The moving half of a spectacle clamp turns 42° about a fixed axis and presses two soft caps forward against the back of the spectacles. From that axis at the midline (y back, z up) it runs in 1.6 mm seats between x = ±6.7 and ±12.7, carries a welded lever between the seats, and must bring the centres of the caps' domes, 1.6 mm in radius, to rest against pads at x = ±14.6 whose faces lie at y = −1.55 from z = −15.7 to −7.5. Spectacles 1 to 6 mm thick reach up to z = −2.4 between caps and pads, two finished coil springs of 3.2 mm bore and 4.6 mm length must slide on from the ends, and the springs load it with up to 44 N mm; 200,000 a year, in daily contact with sweat.

A single bent wire gives axle and both arms without a joint. It is 1.4 mm stainless 304, quarter hard, which leaves 0.2 mm of play in the seats. Even if one arm took all 44 N mm, the bending stress would be 32 × 44 / (π × 1.4³) = 163 MPa, against a yield of 515 MPa.

The middle is straight to x = ±13.4, past the seats. Each arm then runs back towards y = 6.8, z = −3.7, which takes it over the rim, and slopes forward to end at x = ±14.6, z = −11.6, opposite the middle part of the pad.

All four bends have one radius, 2.8 mm, so the wire bender needs one tool. The sharpest turns 102°, at the elbow, with 2.1 mm inside and 3.5 mm outside radius. With half that turn, 51°, and half the spring's length, 2.3 mm, a straight coil needs a bore of 3.5 − (2.1 − 2.3 × sin 51°) / cos 51° = 3.0 mm to pass; it has 3.2 mm. The tips are chamfered 0.2 mm to enter the caps.

The model, in FreeCAD:

```python
"""Wire jaw, closed. The axis it turns about lies at y = PIVOT_Y, z = PIVOT_Z, not at the origin."""

import math

import FreeCAD as App
import Part
from FreeCAD import Vector

SHAFT_D = 1.5
FACE_Y = SHAFT_D / 2
JAW_X = 14.6
JAW_T = 3.2
WIRE_D = 1.4
WIRE_R, WIRE_X, PIVOT_Z = 2.8, 16.2, 41.9
PIVOT_Y, ELBOW_BACK, ELBOW_Z, TIP_Z, TIP_BEVEL = 6.2, 6.8, 38.2, 30.3, 0.2
SOFT_TIGHT = 0.2
CAP_D = 3.2
PAD_WALL = 0.8
PAD_T = JAW_T - SOFT_TIGHT + 2 * PAD_WALL
PAD_Y = FACE_Y + JAW_T / 2
WIRE_ARM = [(WIRE_X, PIVOT_Y, PIVOT_Z), (WIRE_X, PIVOT_Y + ELBOW_BACK, ELBOW_Z), (JAW_X, PAD_Y + (PAD_T + CAP_D) / 2, TIP_Z)]
WIRE_CORNERS = [Vector(-x, y, z) for x, y, z in WIRE_ARM[::-1]] + [Vector(*p) for p in WIRE_ARM]
TIP = Part.Circle(WIRE_CORNERS[0], WIRE_CORNERS[1] - WIRE_CORNERS[0], WIRE_D / 2)

edges = []
start = WIRE_CORNERS[0]
for before, corner, after in zip(WIRE_CORNERS, WIRE_CORNERS[1:], WIRE_CORNERS[2:]):
    back = (before - corner).normalize()
    ahead = (after - corner).normalize()
    inward = (back + ahead).normalize()
    half = back.getAngle(ahead) / 2
    bend_start = corner + back * (WIRE_R / math.tan(half))
    bend_mid = corner + inward * (WIRE_R / math.sin(half) - WIRE_R)
    bend_end = corner + ahead * (WIRE_R / math.tan(half))
    edges.append(Part.LineSegment(start, bend_start).toShape())
    edges.append(Part.Arc(bend_start, bend_mid, bend_end).toShape())
    start = bend_end
edges.append(Part.LineSegment(start, WIRE_CORNERS[-1]).toShape())
path = Part.Wire(edges)

wire = path.makePipeShell([Part.Wire(TIP.toShape())], True, False)
tip_edges = [e for f in wire.Faces if isinstance(f.Surface, Part.Plane) for e in f.Edges]
wire = wire.makeChamfer(TIP_BEVEL, tip_edges)

result = wire
Part.show(result)
```
